Design one socket contact for a signal connector; we use three in each, so 1.5 million a year. It receives a 2.4 mm round pin along its axis, carries 10 A and must survive 1,000 matings.

Measure x from the connector's face. This holds for the earth contact; the other two, with their bores, steps and windows, sit 1.5 mm further back, behind a 3.3 mm front wall. The plastic housing has a 1.8 mm front wall with a 2.6 mm pin hole. Behind it is a bore 4.3 mm wide, from 0.7 mm below the pin's axis to 1.8 mm above it. At x = 7.7 the bore deepens to 1.8 mm below the axis, and this step can stop the contact. It widens to about 4.75 mm at x = 25.8, where a side window on either hand ends in a shoulder.

The contact goes in from behind and must hold by itself against a 50 N push from the pin. At the rear the user solders strands of up to 1.8 mm, laid in from above. All three contacts must end within 38 mm of the connector's face.

Spring, catch and solder cup can all come from one strip, so the contact is stamped and formed in a progressive die from 0.5 mm phosphor bronze, then nickel plated.

Its body is a channel, 4.2 mm wide, whose front edge meets the step at x = 7.7. Each wall runs forward as a leaf. The leaves close to 2.12 mm and flare to about 2.7 mm at the mouth, wider than the pin hole, so the pin can't catch on their ends. The pin spreads each by 0.14 mm. Together they have 2.0 mm² of section, or 5 A/mm².

Each wall also has a 10 mm lance that springs out in front of the window's shoulder. The push puts 50 / (2 × 0.5 × 1.15) = 43 MPa on the plastic. Going in, a lance bends by about 0.5 mm, a strain near 0.4%.

At the rear the walls drop to form an open cup, 3.2 mm wide inside. The earth contact ends 37 mm from the face, but the other two end at 37 + 1.5 = 38.5 mm, 0.5 mm past the limit. The cup must be made 0.5 mm shorter, which still leaves it 5.3 mm long.

The part in FreeCAD (millimetres):

```python
"""Contact. Each wall of the channel runs out into a leaf in front and has a lance in the middle; the rear end is the solder cup."""

import FreeCAD as App
import Part
from FreeCAD import Vector
from math import cos, radians, tan

FACE_WALL = 1.8
CONTACT_T, CONTACT_BEND, CONTACT_IN, CONTACT_FLOOR, CONTACT_X, CONTACT_END = 0.5, 1, 1.6, -1.25, 2, 37
CONTACT_MID, CONTACT_OUT, WALL_FOOT = CONTACT_IN + CONTACT_T / 2, CONTACT_IN + CONTACT_T, CONTACT_FLOOR + CONTACT_BEND
WALL_TOP, GUIDE_TOP, GUIDE_END, CUP_X, CUP_TOP = 1.75, 1.95, 30.2, 31.2, 0.6
LEAF_ROOT, KNEE_X, THROAT_X, LEAF_SET, LEAF_FLARE, LEAF_LOW, LEAF_HIGH = 7.7, 7.1, 2.9, 7.7, 18, -0.6, 1.4
THROAT_Y = CONTACT_MID - (KNEE_X - THROAT_X) * tan(radians(LEAF_SET))
LEAF = [(LEAF_ROOT, CONTACT_MID), (KNEE_X, CONTACT_MID), (THROAT_X, THROAT_Y), (CONTACT_X, THROAT_Y + (THROAT_X - CONTACT_X) * tan(radians(LEAF_FLARE)))]
LEAF_SIDE = [(LEAF_ROOT, WALL_FOOT), (KNEE_X, WALL_FOOT), (THROAT_X, LEAF_LOW), (FACE_WALL, LEAF_LOW), (FACE_WALL, LEAF_HIGH), (THROAT_X, LEAF_HIGH),
             (KNEE_X, WALL_TOP), (LEAF_ROOT, WALL_TOP)]
LANCE_ROOT, LANCE_X, LANCE_END, LANCE_OUT, LANCE_LOW, LANCE_HIGH, LANCE_CUT = 15, 15.7, 25.7, 4.5, 0.25, 1.4, 0.5
LANCE = [(LANCE_ROOT, CONTACT_MID), (LANCE_X, CONTACT_MID), (LANCE_END, CONTACT_MID + (LANCE_END - LANCE_X) * tan(radians(LANCE_OUT)))]
LANCE_SIDE = [(LANCE_ROOT, WALL_TOP), (LANCE_X, WALL_TOP), (LANCE_END, LANCE_HIGH), (LANCE_END, LANCE_LOW), (LANCE_ROOT, LANCE_LOW)]
WALL_SIDE = [(LEAF_ROOT, WALL_TOP), (LANCE_ROOT, WALL_TOP), (LANCE_ROOT, LANCE_LOW - LANCE_CUT), (LANCE_END + LANCE_CUT, LANCE_LOW - LANCE_CUT),
             (LANCE_END + LANCE_CUT, GUIDE_TOP), (GUIDE_END, GUIDE_TOP), (CUP_X, CUP_TOP), (CONTACT_END, CUP_TOP)]
CATCH_W = 6.2  # how far the side outlines are drawn out each way, well past the contact's sides


def channel_block(half_width, floor, top, radius):
    """A bar along x with round lower corners."""
    bar = Part.makeBox(CONTACT_END - LEAF_ROOT, 2 * half_width, top - floor, Vector(LEAF_ROOT, -half_width, floor))
    lower = [e for e in bar.Edges if e.BoundBox.ZMax < floor + 0.1 and e.BoundBox.XLength > 1]
    return bar.makeFillet(radius, lower)


def side_block(side):
    """An outline seen from the side, drawn out across the contact."""
    outline = Part.makePolygon([Vector(x, -CATCH_W, z) for x, z in [*side, side[0]]])
    return Part.Face(outline).extrude(Vector(0, 2 * CATCH_W, 0))


def rounded_path(path, radius):
    """A line through the points, seen from above, with its corners rounded."""
    points = [Vector(x, y, 0) for x, y in path]
    edges = []
    start = points[0]
    for before, corner, after in zip(points, points[1:], points[2:]):
        back = (before - corner).normalize()
        ahead = (after - corner).normalize()
        half_turn = (corner - before).getAngle(ahead) / 2
        reach = radius * tan(half_turn)
        arc_start = corner + back * reach
        arc_end = corner + ahead * reach
        arc_mid = corner + (back + ahead).normalize() * (radius / cos(half_turn) - radius)
        edges.append(Part.LineSegment(start, arc_start).toShape())
        edges.append(Part.Arc(arc_start, arc_mid, arc_end).toShape())
        start = arc_end
    edges.append(Part.LineSegment(start, points[-1]).toShape())
    return Part.Wire(edges)


def finger(path, side):
    """A leaf or lance of the contact: its middle line from above, and its outline from the side."""
    middle = rounded_path(path, CONTACT_BEND + CONTACT_T / 2)
    x, y = path[0]
    section = Part.makePolygon([
        Vector(x, y - CONTACT_T / 2, -GUIDE_TOP),
        Vector(x, y + CONTACT_T / 2, -GUIDE_TOP),
        Vector(x, y + CONTACT_T / 2, GUIDE_TOP),
        Vector(x, y - CONTACT_T / 2, GUIDE_TOP),
        Vector(x, y - CONTACT_T / 2, -GUIDE_TOP),
    ])
    return middle.makePipeShell([section], True, False, 1).common(side_block(side))


underside = CONTACT_FLOOR - CONTACT_T
contact = (
    channel_block(CONTACT_OUT, underside, GUIDE_TOP, CONTACT_BEND + CONTACT_T)
    .cut(channel_block(CONTACT_IN, CONTACT_FLOOR, GUIDE_TOP, CONTACT_BEND))
    .common(side_block([*WALL_SIDE, (CONTACT_END, underside), (LEAF_ROOT, underside)]))
)
for strip in (finger(LEAF, LEAF_SIDE), finger(LANCE, LANCE_SIDE)):
    contact = contact.fuse(strip).fuse(strip.mirror(Vector(0, 0, 0), Vector(0, 1, 0)))

result = contact.removeSplitter()
Part.show(result)
```
